- Task: shield the right-hand work lamp at the front of a mower, and let its light out.
- Datum: the guard's front plane, top of the front tube, centreline.
- Foot plate: 3 mm thick on the tube, from 3 to 45 mm back.
- Centre grille, in front of the front plane: its side edge runs from 121 mm out at the foot to 138 mm out at the top.
- Lamp: 156 to 270 mm out, front 10 mm back, top 103 mm up. It goes in from behind and tilts.
- Behind: a moving tube sweeps to 138 mm from a pivot 109 mm back and 20 mm below the datum. Its front comes no further forward than 47.7 mm back.
- Load: a branch pressing 300 N on any one bar.
- Rain, mud, knocks. 500 a year.

Light and protection compete in the front face, so it gets seven leaning slots 11 mm wide at 21 mm pitch, which leaves bars just under 10 mm between them. The outermost bar is the weakest: it narrows to 8.3 mm at its foot. With 300 N on the middle of a 91 mm bar held at both ends, the stress there is 300 × 91 / 8 / 12.5 mm³ = 273 MPa. With the branch a third of the way up, it is 300 × 91 × 4 / 27 / 12.5 mm³ = 324 MPa. Both are over the 235 MPa yield of S235, so I take 3 mm S355.

Face, roof and inner wall are folded from one laser-cut sheet. The roof is 62 mm deep with its underside at 112 mm, 9 mm over the lamp. Its rear edge is 140 mm from the tube's pivot, so the tube passes 2 mm clear. The inner wall ends 45 mm back, 2.7 mm short of the tube's foremost place.

The inner wall slopes with the grille's edge, and the face runs behind that edge far enough to be welded there. Face and wall are also welded to the foot plate. Back and outer side stay open, to fit and tilt the lamp.

The model, in build123d:

```python
"""Lamp hood right. A slotted face, a roof over the lamp, and an inner wall; face and wall are welded to the foot plate.
x points rearward, y to the right, z up. The brief's datum lies at x = -402 (FRONT), y = 0, z = 331 (RAIL_TOP)."""

import math
from build123d import *

SHEET = 3
FRONT = -402
RAIL_TOP = 331
GUARD_TOP, GUARD_Y, GRILLE_Y, GUARD_DEPTH = 446, (272, 290), (115, 132), 62  # widths are halves, at foot and top
LAMP_SLOTS, LAMP_SLOT_PITCH, LAMP_SLOT_W, LAMP_SLOT_ENDS = 7, 21, 11, ((135, 350), (147, 429))
GUARD_FOOT_W = 45
CUT = Mode.SUBTRACT


def side(y=0):
    """The plane of a side view at y: sketched in x and z, its normal toward -y."""
    return Plane.XZ.offset(-y)


def outline(points, plane=Plane.XY):
    """A closed sketch; a third number rounds that corner."""
    with BuildSketch() as sketch:
        Polygon(*[p[:2] for p in points], align=None)
        for p in points:
            if len(p) > 2 and p[2]:
                fillet(sketch.vertices().sort_by_distance((p[0], p[1], 0))[0], p[2])
    return plane * sketch.sketch


def shifted(before, point, after, distance):
    """A corner moved so that both its lines lie distance further left."""
    normals = [Vector(a[1] - b[1], b[0] - a[0]).normalized() for a, b in ((before, point), (point, after)) if a and b]
    move = (normals[0] + normals[-1]) * (distance / (1 + normals[0].dot(normals[-1])))
    return point[0] + move.X, point[1] + move.Y


def folded(points, thickness, plane, radius=None):
    """The section of a bent sheet that lies to the left of the line through points."""
    radius, near, far = radius or thickness, [], []
    for before, point, after in zip([None, *points], points, [*points[1:], None]):
        radii = (0, 0)
        if before and after:
            left = (point[0] - before[0]) * (after[1] - point[1]) > (point[1] - before[1]) * (after[0] - point[0])
            radii = (radius + thickness, radius) if left else (radius, radius + thickness)
        near.append((*point, radii[0]))
        far.append((*shifted(before, point, after, thickness), radii[1]))
    return outline(near + far[::-1], plane)


def web(first, second, plane=Plane.XY):
    """Two circles (x, y, radius) and what lies between their tangents."""
    (x1, y1, r1), (x2, y2, r2) = first, second
    way, spread = math.atan2(y2 - y1, x2 - x1), math.acos((r1 - r2) / math.hypot(x2 - x1, y2 - y1))

    def rim(circle, angle):
        return circle[0] + circle[2] * math.cos(way + angle), circle[1] + circle[2] * math.sin(way + angle)

    with BuildSketch() as sketch:
        with BuildLine():
            ThreePointArc(rim(first, spread), rim(first, math.pi), rim(first, -spread))
            Line(rim(first, -spread), rim(second, -spread))
            ThreePointArc(rim(second, -spread), rim(second, 0), rim(second, spread))
            Line(rim(second, spread), rim(first, spread))
        make_face()
    return plane * sketch.sketch


GUARD_FOOT, GUARD_SOLE = RAIL_TOP + 1, RAIL_TOP + SHEET

root, inner = GUARD_TOP - 2 * SHEET, GRILLE_Y[1] + 2 * SHEET
with BuildPart() as part:
    extrude(folded([(FRONT + GUARD_DEPTH, GUARD_TOP), (FRONT, GUARD_TOP), (FRONT, root - 0.5)], SHEET, side(GUARD_Y[1])), GUARD_Y[1] - inner)
    with BuildSketch(Plane.YZ.offset(FRONT)):
        add(outline([(GRILLE_Y[0], GUARD_FOOT), (GUARD_Y[0], GUARD_FOOT, 2), (GUARD_Y[1], root - 0.5), (GUARD_Y[1], root), (GRILLE_Y[1], root)]))
        for k in range(LAMP_SLOTS):
            add(web(*[(y + k * LAMP_SLOT_PITCH, z, LAMP_SLOT_W / 2) for y, z in LAMP_SLOT_ENDS]), mode=CUT)
    extrude(amount=SHEET)
    wall = [(inner + 1, GUARD_TOP), (GRILLE_Y[1], GUARD_TOP), (GRILLE_Y[0] + 1, GUARD_SOLE + 0.5)]
    extrude(folded(wall, SHEET, Plane.YZ.offset(FRONT + 2 * SHEET + 1)), GUARD_FOOT_W - 2 * SHEET - 1)

result = part.part
```
